A small unmanned helicopter carries its tail on a round tube. Two of these parts, 48 mm apart, hold the tube between the frame's side plates. Twenty are needed a year.

Datum: the frame's centre plane (x = 0) and the tube's axis (y = 0, up).
- Tube: 20 mm outside, 1 mm wall, axis at x = 18. It must slide out for repair and must not be dented.
- Side plates: inner faces at x = ±36. Each offers two 3.4 mm screw holes, at y = -9 and -17.
- A fuel-tank tray screws to the rear part through 3.4 mm holes at x = -22 and -4, y = -12.
- Load: the tail rotor's 11 N, about 0.9 m behind, puts some 215 N sideways on one part if the tail braces carry nothing.
- Outdoors, with engine vibration and oily exhaust.

A thin tube wants an even grip all round, so I bore a full 20 mm ring and split it on one side with a 1 mm slit. An M3 screw at x = 2, clear of the tube, draws the slit shut. Over the tube the wall is only 3 mm, so it bends easily; below the tube there are 12 mm.

The rest is a bar from plate to plate, 18 mm high on the left, enough for the two M3 threads at each end. Nothing is needed above it there, so the outline steps down.

I mill it from 6061-T6, 12 mm thick. The whole outline, the bore and the tray's threads are cut along one direction, and the slit and the other screw holes follow on edge. Both parts get the tray's two threads, though only the rear one uses them: one drawing then serves both places.

The model, in CadQuery:

```python
"""Boom clamp. x across the frame, y up from the boom's axis; the screw draws the slit shut."""

import cadquery as cq

SIDES = (1, -1)
LEAD_IN = 0.3
PITCH = {2: 0.4, 2.5: 0.45, 3: 0.5, 4: 0.7, 5: 0.8, 6: 1, 8: 1.25, 10: 0.75}
CLEAR = {2: 2.4, 2.5: 2.9, 3: 3.4, 4: 4.5, 5: 5.5, 6: 6.6}
BOOM_X = 18
BOOM_D = 20
FRAME_X = 36
BOOM_CLAMP_T = 12
BOOM_CLAMP_HOLES = (-17, -9)
TRAY_BOLTS = [(-22, -12), (-4, -12)]
SLIT = 1
CLAMP_SLIT_UP = 3


def hole(at, along, d, depth):
    return cq.Workplane(cq.Plane(origin=at, normal=along)).circle(d / 2).extrude(depth)


def tapped(at, along, d, depth):
    """A blind thread, with its core hole two pitches deeper."""
    return hole(at, along, d, depth).union(hole(at, along, d - PITCH[d], depth + 2 * PITCH[d]))


clamp = (
    cq.Workplane("XY")
    .polyline([(-FRAME_X, -22), (FRAME_X, -22), (FRAME_X, 13), (-3, 13), (-3, -4), (-FRAME_X, -4)])
    .close()
    .extrude(BOOM_CLAMP_T)
)
for x, y, radius in [(FRAME_X, 13, 12), (-3, 13, 3), (-3, -4, 3.5)]:
    clamp = clamp.edges(cq.selectors.NearestToPointSelector((x, y, BOOM_CLAMP_T / 2))).fillet(radius)

# A bore with a lead-in.
clamp = (
    clamp.faces(">Z")
    .workplane(origin=(BOOM_X, 0, BOOM_CLAMP_T))
    .cskHole(BOOM_D, BOOM_D + 2 * LEAD_IN, 90)
)

clamp = clamp.cut(
    cq.Workplane("XY")
    .box(BOOM_X + 4, SLIT, BOOM_CLAMP_T, centered=(False, True, False))
    .translate((-4, CLAMP_SLIT_UP, 0))
)

screw = (2, CLAMP_SLIT_UP, BOOM_CLAMP_T / 2)
clamp = clamp.cut(hole(screw, (0, 1, 0), CLEAR[3], 10))
clamp = clamp.cut(tapped(screw, (0, -1, 0), 3, 8))

for s in SIDES:
    for y in BOOM_CLAMP_HOLES:
        clamp = clamp.cut(tapped((s * FRAME_X, y, BOOM_CLAMP_T / 2), (-s, 0, 0), 3, 7))

clamp = (
    clamp.faces(">Z")
    .workplane(origin=(0, 0, BOOM_CLAMP_T))
    .pushPoints(TRAY_BOLTS)
    .hole(3)
)

result = clamp
```
